Each low-voltage coil needs a conductor from the inner end of its foil winding to the transformer's neutral bar. Sizes are in mm: heights from the coil's lower end, distances forward from its axis.

- Coil: 810 high. The conductor stands between its tube, flat at 98, and the foil's bore at 106. The foil joins it from height 10 to 800.
- Above the coil: it leaves through a gap 72 wide between the two halves of a wooden ring.
- Upper clamp, earthed steel: underside at 875, front at 147. Pass below and in front of it.
- The coil's other bar: crosses forward with its top face at 837, then rises with its back face at 196. A 24 mm spacer keeps the two apart at height 904.
- Neutral bar: back face at 172, from 925 to 985 high.

It carries 1443 A, and 25 kA for 2 s in a short circuit, in oil of up to 100 °C. Quantity: 1500 a year.

The space between tube and foil allows 8 of thickness, and the gap between the ring's halves 72 of width. Copper flat bar of 60 x 8 fits both, with 6 to spare at each side. It runs at 1443 / 480 = 3.0 A/mm². A short circuit raises that to 52, which heats the bar by (52 x 10⁶)² x 2.2 x 10⁻⁸ x 2 / 3.45 x 10⁶ = 34 K in 2 s.

The bar stands straight through the coil, so the foil can be joined over its full width. Above it, two bends on the flat step it forward by 66. The level run is centred at height 850: 9 above the other bar and 21 below the clamp. The upper leg then rises 17 in front of the clamp.

Its front face meets the neutral bar at 172, and it ends flush with that bar's top, so they overlap by 60 x 60. The inside bend radius is 18, over twice the thickness, which soft copper takes without cracking.

The part in CadQuery (millimetres):

```python
"""Start bar. z = 0 is the coil's lower end; y = 0 is the middle of the lower leg, 102 in front of the coil's axis, and forward is -y."""

import cadquery as cq

SKID_H = 60
SKID_Z = 25
FLOOR_T = 5
FLOOR_Z = SKID_Z + SKID_H
TRAY_Z = FLOOR_Z + FLOOR_T
PACKETS = [(190, 60), (175, 96), (155, 126), (130, 150), (100, 172), (60, 190)]  # sheet width, stack up to that step
CORE_W = PACKETS[0][0]
WINDOW_H = 860
FOOT_T = 5
PAD_T = 5
MOUNT_GAP = 35
FOOT_TOP = TRAY_Z + MOUNT_GAP + FOOT_T
LOWER_YOKE_Z = FOOT_TOP + PAD_T + CORE_W / 2
LIMB_L = WINDOW_H + CORE_W
CORE_Z = LOWER_YOKE_Z + LIMB_L / 2
COIL_H = 810
TUBE_FLATS = (95.1, 98)
PRESS_T = 20
COIL_Z = CORE_Z - WINDOW_H / 2 + PRESS_T  # the coil's lower end, above the ground
LV_Y = -170
PALM_T = 20
BAR_W, BAR_T, BAR_BEND_R = 60, 8, 22
LINK_Y = LV_Y - PALM_T / 2 - BAR_T / 2
START_LEG_Y = LINK_Y + 2 * BAR_T
START_Y = -TUBE_FLATS[1] - BAR_T / 2
START_RISE = 40
PHASE_BAR_Z = 1330
offset = START_LEG_Y - START_Y
rise = START_RISE
top = PHASE_BAR_Z

path = (
    cq.Workplane("YZ")
    .moveTo(0, 0)
    .lineTo(0, COIL_H + rise - BAR_BEND_R)
    .tangentArcPoint((-BAR_BEND_R, COIL_H + rise), relative=False)
    .lineTo(offset + BAR_BEND_R, COIL_H + rise)
    .tangentArcPoint((offset, COIL_H + rise + BAR_BEND_R), relative=False)
    .lineTo(offset, top - COIL_Z)
    .wire()
)

result = cq.Workplane("XY").rect(BAR_W, BAR_T).sweep(path)
```
